Inside a potted rectifier, live copper lies over an earthed aluminium floor. This part separates the two and lets 110 W through.

Requirements, with positions from the centre of the floor:

- The floor is flat over 25.9 mm square. A tube rises from its centre, and the fillet at its foot reaches 9.3 mm diameter.
- The copper above is flat and covers 350 mm², between 5.4 mm radius and 12 mm out to each side.
- Withstand 2500 V rms between copper and floor. Round every edge of the part, the path from copper to floor must be at least 1 mm.
- Lose no more than 10 K through its thickness.
- Work from -55 to 150 °C, surrounded by resin.
- 1,000,000 a year.

Few materials both block 3.5 kV, the crest of the test, and pass 110 W. Alumina does, at about 15 kV/mm and 20 W/m K. At 0.5 mm thick it bears 7.5 kV and loses 110 x 0.0005 / (20 x 0.00035) = 8 K.

A flat plate can be punched from cast tape and fired, with no grinding afterwards. Firing scatters the sizes by about 1%, so the outline must allow for it. At 25.4 mm square the largest plate is 25.65 mm and still lies on the flat. The 9.6 mm hole shrinks to 9.5 mm at worst and clears the fillet at the tube's foot.

The plate also has to reach past the copper. It does so by 0.7 mm outside and 0.6 mm at the hole. With the thickness added, the paths round the edges are 1.2 and 1.1 mm. The corners have a 0.5 mm radius.

CAD program (build123d, mm):

```python
"""Insulator."""

from build123d import *

PLATE, PLATE_T, PLATE_HOLE, PLATE_R = 25.4, 0.5, 9.6, 0.5

with BuildPart() as plate:
    with BuildSketch():
        RectangleRounded(PLATE, PLATE, PLATE_R)
        Circle(PLATE_HOLE / 2, mode=Mode.SUBTRACT)
    extrude(amount=PLATE_T)

result = plate.part
```
